- Lets a small servo turn a rotary hydraulic valve spool, 45 degrees each way.
- All distances run from the valve block's face toward the servo.
- Spool: shoulder at 2.5 mm, then a hardened tang 3 mm thick and 8 mm wide, ending at 7.5 mm. It stands upright in neutral.
- Servo: steel spline with 25 teeth, 4.9 mm across the tips, from 9.2 mm to the servo's boss at 13.2 mm.
- Both share one axis. The bracket round them has a 12.5 mm hole, and the next spool is 14 mm away.
- Servo torque up to 0.3 N m. The valve starts to open at 16 degrees, so a degree of lost motion is acceptable.
- Oil mist.
- Three to a machine: 600 a year.

Spool and servo face each other with 10.7 mm between shoulder and boss. A sleeve 10.3 mm long fills that gap with 0.2 mm at each end, so it is trapped and needs no screw.

I turn it from brass C360, which broaches cleanly and will wear before the hardened tang or the servo's spline does. At 11 mm across it clears the bracket's hole by 0.75 mm all round.

The spline is broached right through, because a blind one would need a relief. It grips the servo over 3.8 mm. From the other end a slot 5 mm deep takes the tang, with its floor 0.2 mm past the tang's tip. The slot is 3.05 mm wide. On an 8 mm tang that is 0.05 / 8, about 0.4 degrees of play each way. The spline is cut 0.02 mm larger all round than the servo's, which adds about 0.4 more. Together that is 0.8 degrees each way, within the degree allowed.

The slot also fits turned by half a turn, so 25 teeth give steps of 7.2 degrees. What remains is trimmed on the radio.

The part in OpenSCAD (millimetres):

```openscad
// Spool coupling. Shut in between spool and servo: its slot, at z = 0, takes the tang, and its teeth the spline. It goes on with the servo centred and the slot upright.
// Z runs toward the servo, from 2.7 mm off the valve block's face; TANG is counted from that face the other way.

$fn = 96;

PLAY = 0.05;  // running fit; here it widens the slot
TANG_T = 3;
TANG = [-7.5, -2.5];
SPOOL_COUPLING_L = 10.3;
// 25-tooth servo spline, 4.9 mm
SPLINE_TEETH = 25;
SPLINE_TIP = 2.45;
SPLINE_ROOT = 2.15;
eps = 0.01;

function polar(radius, degrees) = radius * [cos(degrees), sin(degrees)];

module spline(grow = 0) {
    polygon([for (k = [0 : 2 * SPLINE_TEETH - 1])
        polar((k % 2 == 1 ? SPLINE_ROOT : SPLINE_TIP) + grow, 180 * k / SPLINE_TEETH)]);
}

module coupling() {
    difference() {
        rotate_extrude()
            polygon([
                [0, 0], [5.2, 0], [5.5, 0.3],
                [5.5, SPOOL_COUPLING_L - 0.3], [5.2, SPOOL_COUPLING_L], [0, SPOOL_COUPLING_L]
            ]);
        translate([0, 0, -eps])
            linear_extrude(SPOOL_COUPLING_L + 2 * eps)
                spline(0.02);
        translate([-6, -(TANG_T + PLAY) / 2, -eps])
            cube([12, TANG_T + PLAY, TANG[1] - TANG[0] + eps]);
    }
}

coupling();
```
